Where a robot's upper arm meets its shoulder joint, sixteen countersunk M4 screws sit in a collar 137 mm in diameter and 11 mm wide. On both sides of the collar the arm is 140 mm across, so the screws lie at the bottom of a groove 1.5 mm deep.

Design what covers them. It keeps dust and splashes out to IP54, and gives a smooth surface where people may touch the arm. The joint is fixed, so nothing turns against it. It may stand up to 1 mm proud.

Service staff must get at the screws without tools. The cover can be put on the 140 mm arm before the joint is closed, then moved into place. Some gear grease may reach it. We need 600 a year.

An endless rubber band does this without a fastener. It is compression moulded in NBR, which stands grease.

Its free bore is 136 mm, 1 mm under the collar, so it sits stretched by 0.7% and presses on the screw heads' rims. To wait on the 140 mm arm during assembly it stretches by only 3%, and a thumb rolls it off again for service.

The band is 11 mm wide and fills the groove from side to side, so the two shoulders keep it from wandering. The wall is 2 mm in a groove 1.5 mm deep. It therefore stands about 0.5 mm proud, which leaves an edge to get hold of. Nothing turns here, so the section is a plain rectangle without a sealing lip.

CAD program (CadQuery, mm):

```python
"""Upper arm root band. Its seam is fixed, so it is a plain ring; only the band of a turning seam gets a lip."""

import cadquery as cq

BAND_WALL, BAND_GRIP = 1.5, 0.5

r = 70  # outside of the link
band = 11

collar = r - BAND_WALL
bore = collar - BAND_GRIP

result = cq.Workplane("XY").circle(r).circle(bore).extrude(band)
```
